- Purpose: close the slanted rear corner of a machine cabinet and carry the fan that blows the drives' heat out. There is no guard switch here, so opening it must take a tool.
- Datum: middle of the slanted face, outside, at the lower edge.
- Cabinet outline: the slanted face is 651 mm wide and meets the faces on either side at 45° bends. The next panels begin 57 mm past the bend on the narrow end and 55 mm past the one on the rear.
- Frame: 22 mm behind the outside. Its posts stand behind those two seams; there are none at the bends.
- A casting lies 795 mm up.
- Lugs with M8 threads touch the back 200 mm either side, 95 and 688 mm up.
- Fan: on the middle line, 455 mm up; 280 mm square, 260 mm bore, four M4 screws on a 208.5 mm square, 3.4 kg with its guards; 230 V.
- Yearly: 40.

The frame has no posts at the two bends, so a seam there would open straight into the cabinet. The panel therefore runs on round both bends, by 53 and 51 mm, and its seams fall in front of the posts with 4 mm gaps.

It is one 1.5 mm DC01 sheet, laser-cut, folded and powder-coated, 792 mm high. The two 45° bends and the 20 mm folded side edges stiffen it enough to carry a 3.4 kg fan. The edges end 2 mm before the frame.

The fan's opening is 260 mm, the same as its bore, so the sheet does not throttle the air. Four 4.5 mm holes on the 208.5 mm square take its screws, with 15 mm of sheet left between them and the opening.

Four 9 mm holes take M8 screws into the lugs. They leave 1 mm of play for setting the gaps, and the panel stays shut without a tool.

The panel carries a 230 V fan, and its powder coat insulates it from the lugs, so without an earth of its own a chafed fan cable could make it live. An M6 x 16 weld stud therefore stands on the back, 200 mm from the middle towards the rear and 150 mm up, above the lug. It ends 4.5 mm before the frame. It is welded on before coating, and masked together with a 20 mm round of sheet at its foot, so that the earth lead's ring lies on bare steel, under a toothed washer and a nut.

The lead is 4 mm², green-yellow and 300 mm long, and runs to a like stud on top of the frame's slanted sill. That stud is asked of the frame's designer: M6 x 16, free of paint, beside the lug, 160 mm from the panel's middle and 30 mm in from the sill's outer face. The two studs lie 120 mm apart, so the panel comes 200 mm off before the lead has to be undone; it is the last thing off and the first on. The frame is welded throughout and earthed at an M8 boss on its rear sill; that boss already holds the frame's own earth lead, and may take only one.

The model, in build123d:

```python
"""Rear slant panel.

The origin is not the brief's datum: it is the outside corner of the bend to the rear face, at the lower edge,
325.5 mm from the middle of the slanted face. z points up and y to the machine's rear.
"""

from math import acos, cos, radians, sin, tan
from build123d import *

CUT = Mode.SUBTRACT
LOW = (Align.CENTER, Align.CENTER, Align.MIN)


class Screws:
    """A pattern of like screws; each seat lies under a head, with z pointing out of the work."""
    def __init__(self, d, length, seats, norm="ISO4762"):
        self.d, self.length, self.seats, self.norm = d, length, seats, norm


class Ring:
    """A bearing, seal, lock nut, spacer or washer."""
    def __init__(self, bore, d, b):
        self.bore, self.d, self.b = bore, d, b


class Fan:
    """A square axial fan's place on its panel, its size, depth and bore, the square of its holes, and its hub."""
    def __init__(self, at, size, deep, bore, holes, hub):
        self.at, self.size, self.deep, self.bore, self.holes, self.hub = at, size, deep, bore, holes, hub


def level(z):
    return Pos(0, 0, z)


def turn(angle):
    return Rot(0, 0, angle)


def grid_of(xs, ys, at=Location()):
    return [at * Pos(x, y, 0) for x in xs for y in ys]


def pair(half, middle=0):
    return middle - half, middle + half


CLEARANCE = {3: 3.2, 4: 4.5, 5: 5.5, 6: 6.6, 8: 9, 10: 11, 12: 13.5, 16: 17.5}
CAP_HEAD = {4: (7, 3), 5: (8.5, 4), 6: (10, 5), 8: (13, 6), 10: (16, 8), 12: (18, 10), 16: (24, 14)}  # across, key
DECK_LEFT, DECK_RIGHT, DECK_HALF, DECK_CORNER = -915, 1150, 760, -450
SLANT = (DECK_HALF - DECK_CORNER) * cos(radians(45))
SIDES = {"front": (-90, DECK_HALF), "right": (0, DECK_RIGHT), "rear": (90, DECK_HALF),
         "rear left": (135, SLANT), "left": (180, -DECK_LEFT), "front left": (225, SLANT)}  # facing, distance from the spindle
PANEL_INSET = 8


def wall(side, along, z, inset):
    """A place on a side of the cabinet, inset from the deck's edge: x along it, y up, z outward."""
    facing, distance = SIDES[side]
    return turn(facing + 90) * Pos(along, inset - distance, z) * Rot(90, 0, 0)


def plan(inset):
    """The six corners of the cabinet; side k runs from corner k to the next."""
    slide, half = inset * tan(radians(22.5)), DECK_HALF - inset
    nose = DECK_HALF - (DECK_CORNER - DECK_LEFT) - slide
    return [(DECK_CORNER + slide, -half), (DECK_RIGHT - inset, -half), (DECK_RIGHT - inset, half),
            (DECK_CORNER + slide, half), (DECK_LEFT + inset, nose), (DECK_LEFT + inset, -nose)]


MOUNT_H = 53
TUBE = 60
TUBE_WIDE = 100
SILL_TOP = MOUNT_H + TUBE_WIDE
TOP_Z = 900
RAIL_Z = TOP_Z - TUBE
PANEL_Z, PANEL_TOP, PANEL_T, PANEL_DEEP, PANEL_GAP = 105, 897, 1.5, 20, 4
SEAM_LEFT = -394
SEAM_NOSE = 237
LUG_RISE = 47
CORNER_FIX_X = 880
CORNER_FIX_Y = 500
FIXED_PANELS = {"Front corner panel": (("front", CORNER_FIX_X), ("right", -CORNER_FIX_Y)), "Rear corner panel": (("right", CORNER_FIX_Y), ("rear", -CORNER_FIX_X)),
                "Front slant panel": (("front left", -310), ("front left", 90)), "Rear slant panel": (("rear left", -90), ("rear left", 310)),
                "Nose panel": (("left", -160), ("left", 160))}
LUGS = [(side, wall(side, x, z, PANEL_INSET + PANEL_T) * turn(angle)) for spots in FIXED_PANELS.values() for side, x in spots
        for z, angle in ((SILL_TOP + LUG_RISE, 0), (RAIL_Z - LUG_RISE, 180))]
PANEL_WASHER = Ring(8.4, 24, 2)
PANEL_SCREWS = Screws(8, 12, [at * level(PANEL_T + PANEL_WASHER.b) for _, at in LUGS], "ISO7380")
FAN = Fan(wall("right", 525, 335, PANEL_INSET), 120, 38, 115, 105, 64)  # blows filtered air into the switch box
EXHAUST = Fan(wall("rear left", 110, 560, PANEL_INSET), 280, 80, 260, 208.5, 92)  # draws the drives' heat out
GRILLE_T = 8
FAN_SCREWS, EXHAUST_SCREWS = (Screws(4, length, grid_of(pair(fan.holes / 2), pair(fan.holes / 2), fan.at * level(GRILLE_T))) for fan, length in ((FAN, 55), (EXHAUST, 35)))
EARTH_STUD, EARTH_STUD_L = 6, 16  # welded on; masked from the powder, with 20 mm of sheet round its foot
EARTH_STUD_AT = wall("rear left", -90, PANEL_Z + 150, PANEL_INSET + PANEL_T)  # on the sheet's back, above the lug


def about(place):
    """Within this, sizes are given in the machine's frame while the piece is built about its own origin, which lies at place."""
    return Locations(place.inverse())


def outline(points):
    """A face from corners (x, y) or (x, y, radius)."""
    corners = []
    for before, here, after in zip([points[-1], *points[:-1]], points, [*points[1:], points[0]]):
        p = Vector(*here[:2])
        if len(here) < 3 or not here[2]:
            corners.append((p,))
            continue
        a, b = (Vector(*before[:2]) - p).normalized(), (Vector(*after[:2]) - p).normalized()
        half = acos(a.dot(b)) / 2
        corners.append((p + a * here[2] / tan(half), p + (a + b).normalized() * here[2] * (1 / sin(half) - 1), p + b * here[2] / tan(half)))
    edges = []
    for corner, after in zip(corners, [*corners[1:], corners[0]]):
        if len(corner) == 3:
            edges.append(Edge.make_three_point_arc(*corner))
        if (after[0] - corner[-1]).length > 1e-6:
            edges.append(Edge.make_line(corner[-1], after[0]))
    return Face(Wire(edges))


def inward(before, here, after, by):
    """The corner of a line that runs parallel to the given one, on its left."""
    normals = [Vector(p[1] - q[1], q[0] - p[0]).normalized() for p, q in ((before, here), (here, after)) if p and q]
    shift = (normals[0] + normals[-1]) * (by / (1 + normals[0].dot(normals[-1])))
    return here[0] + shift.X, here[1] + shift.Y


def folded(points, t, r=None):
    """The section of a sheet that lies left of the line through the points, bent with inside radius r (one thickness if not given)."""
    near, far, r = [], [], r or t
    for before, here, after in zip([None, *points[:-1]], points, [*points[1:], None]):
        radii = (0, 0)
        if before and after:
            left = (here[0] - before[0]) * (after[1] - here[1]) > (here[1] - before[1]) * (after[0] - here[0])
            radii = (r + t, r) if left else (r, r + t)
        near.append((*here, radii[0]))
        far.append((*inward(before, here, after, t), radii[1]))
    return outline(near + far[::-1])


def pad(sketch, start, end, plane=Plane.XY, mode=Mode.ADD):
    """Extrudes a sketch between two offsets of its plane."""
    add(extrude(plane.offset(start) * sketch, end - start, dir=plane.z_dir, mode=Mode.PRIVATE), mode=mode)


def disc(d, z0, z1, mode=Mode.ADD):
    with Locations((0, 0, z0)):
        Cylinder(d / 2, z1 - z0, align=LOW, mode=mode)


def drill(seats, d, depth, above=0):
    with Locations(*seats):
        disc(d, -depth, above, CUT)


def counterbore(screws):
    return CAP_HEAD[screws.d][0] + 2


def clear(screws, sunk=0):
    """Clearance holes, counterbored where the seats lie under the face."""
    drill(screws.seats, CLEARANCE[screws.d], screws.length)
    if sunk:
        drill(screws.seats, counterbore(screws), 0, sunk)


def corner_at(k):
    return Pos(*plan(PANEL_INSET)[k], PANEL_Z)


def make_front_slant_panel():
    nose, corner = plan(PANEL_INSET)[5], plan(PANEL_INSET)[0]
    x1, y0 = SEAM_LEFT - PANEL_GAP / 2, -SEAM_NOSE - PANEL_GAP / 2
    with BuildPart() as panel, about(corner_at(0)):
        pad(folded([(nose[0] + PANEL_DEEP, y0), (nose[0], y0), nose, corner, (x1, corner[1]), (x1, corner[1] + PANEL_DEEP)], PANEL_T), PANEL_Z, PANEL_TOP)
        clear(PANEL_SCREWS)
    return panel.part


front = make_front_slant_panel()
with BuildPart() as panel:
    mirror(front, Plane.XZ)
    with about(corner_at(3)):
        drill([EXHAUST.at], EXHAUST.bore, PANEL_T)
        clear(EXHAUST_SCREWS)
        with Locations(EARTH_STUD_AT):
            disc(EARTH_STUD, -EARTH_STUD_L, PANEL_T / 2)  # rooted in the sheet

result = panel.part
```
